Join a 100 W servo motor to a size 17 strain-wave reducer, on one axis, and keep the reducer's grease in. Angles are seen from the reducer, with its own tapped holes at 0°.

Motor: 40 mm square flange, pilot 30 mm across and 2.5 mm high, four M4 screws on 46 mm at 45°, which reach 5 mm past its flange.

Reducer: flange 79 mm across, pilot 48 mm across and 2 mm high. On 71 mm it has four M4 threads at 0°, 90°, 180° and 270°, and eight holes from 22.5° for the M4 screws that hold the whole drive in the arm. A 3 mm dowel stands on the same circle at 101.25°; it must not locate your part.

The two flange faces must lie 12 mm apart for the wave generator. The drive sits in an 80 mm recess. The motor's torque is 1 N m at most, its mass 0.42 kg. Yearly need: 1,000.

Concentricity matters most, so both pilots are turned: a 30 mm bore for the motor and a 48 mm recess, 2.3 mm deep, for the reducer. The disc is 12 mm thick and 78.96 mm across, which enters the arm's recess. 6061 is light and ample for 1 N m.

Twelve 4.5 mm holes on the 71 mm circle serve the four joining screws and the eight that hold the drive. The dowel passes through a 3.5 mm hole, so the pilots alone centre the disc.

Grease could leave along either face. Each has a groove, 2 mm wide and 1.15 mm deep, for a 1.5 mm O-ring: a 33 mm ring round the motor's pilot and a 54 mm one round the reducer's. The motor's screws lie between the two rings, where a through hole would let grease past both. Their M4 threads are therefore blind, 6.1 mm deep, and the drill stops about 0.9 mm short of the recess. After turning, the disc is drilled and tapped.

The part in CadQuery (millimetres):

```python
"""Elbow adapter."""

import math
import cadquery as cq


def circle(diameter, count, start=0.0, centre=(0, 0)):
    """Places on a bolt circle."""
    angles = [math.radians(start + k * 360 / count) for k in range(count)]
    return [(centre[0] + diameter / 2 * math.cos(a), centre[1] + diameter / 2 * math.sin(a)) for a in angles]


class Servo:
    """40 mm servo flange"""
    pilot = 30
    bolt_circle = 46
    screw = 4
    seal = 33


class Reducer:
    flange = 79
    pilot = 48
    pilot_h = 2
    bolt_circle = 71
    screw = 4
    seal = 54
    dowel = 3


PITCH = {3: 0.5, 4: 0.7, 5: 0.8, 6: 1.0, 8: 0.75, 12: 1.0, 16: 1.0, 25: 1.5}
CLEAR = {3: 3.4, 4: 4.5, 5: 5.5, 6: 6.6, 8: 9.0}
FIT = 0.04  # play of a pilot, off the shaft
LEAD = 0.5  # lead-in chamfer
DOWEL_ANGLE = 101.25
DOWEL_ROOM = 0.5  # the case's dowel passes the adapter with the play of the screws, since the pilots centre it
ADAPTER = 12
CORD, CORD_DEPTH, CORD_WIDTH = 1.5, 1.15, 2  # O-rings, squeezed by 23 percent
DRILL_POINT = 0.18  # of the diameter, at 140 degrees
THREAD = 6.1  # depth of the motor's threads


def spun(profile):
    """The solid of a half section, given as (radius, z)."""
    return cq.Workplane("XZ").polyline(profile).close().revolve(360, (0, 0), (0, 1))


def face_groove(bore, z):
    """For an O-ring of that bore, upwards from z."""
    r = (bore + CORD - CORD_WIDTH) / 2
    return cq.Workplane("XY", origin=(0, 0, z)).circle(r + CORD_WIDTH).circle(r).extrude(CORD_DEPTH)


def through_holes(places, d):
    return cq.Workplane("XY").pushPoints(places).circle(d / 2).extrude(ADAPTER)


def adapter_section(servo, reducer):
    """From the motor's pilot to the reducer's."""
    bore, pilot, rim, floor = servo.pilot / 2, reducer.pilot / 2, (reducer.flange - FIT) / 2, ADAPTER - reducer.pilot_h - 0.3
    return [(bore + LEAD, 0), (rim - LEAD, 0), (rim, LEAD), (rim, ADAPTER - LEAD), (rim - LEAD, ADAPTER), (pilot + 0.3, ADAPTER),
            (pilot, ADAPTER - 0.3), (pilot, floor), (bore, floor), (bore, LEAD)]


mounting_bolts = circle(Reducer.bolt_circle, 8, 22.5)
joining_bolts = circle(Reducer.bolt_circle, 4)
motor_bolts = circle(Servo.bolt_circle, 4, 45)
case_dowel = circle(Reducer.bolt_circle, 1, DOWEL_ANGLE)

# the tap drill's full diameter goes three pitches past a blind thread
r = Servo.screw / 2
core = r - PITCH[Servo.screw] / 2
deep = THREAD + 3 * PITCH[Servo.screw]
tapped = spun([(0, 0), (r, 0), (r, THREAD), (core, THREAD), (core, deep), (0, deep + 2 * core * DRILL_POINT)]).val()

result = (
    spun(adapter_section(Servo, Reducer))
    .cut(face_groove(Servo.seal, 0))
    .cut(face_groove(Reducer.seal, ADAPTER - CORD_DEPTH))
    .cut(through_holes(mounting_bolts + joining_bolts, CLEAR[Reducer.screw]))
    .cut(through_holes(case_dowel, Reducer.dowel + DOWEL_ROOM))
    .cut(cq.Workplane("XY").pushPoints(motor_bolts).eachpoint(lambda loc: tapped.moved(loc), combine=False).combine())
)
```
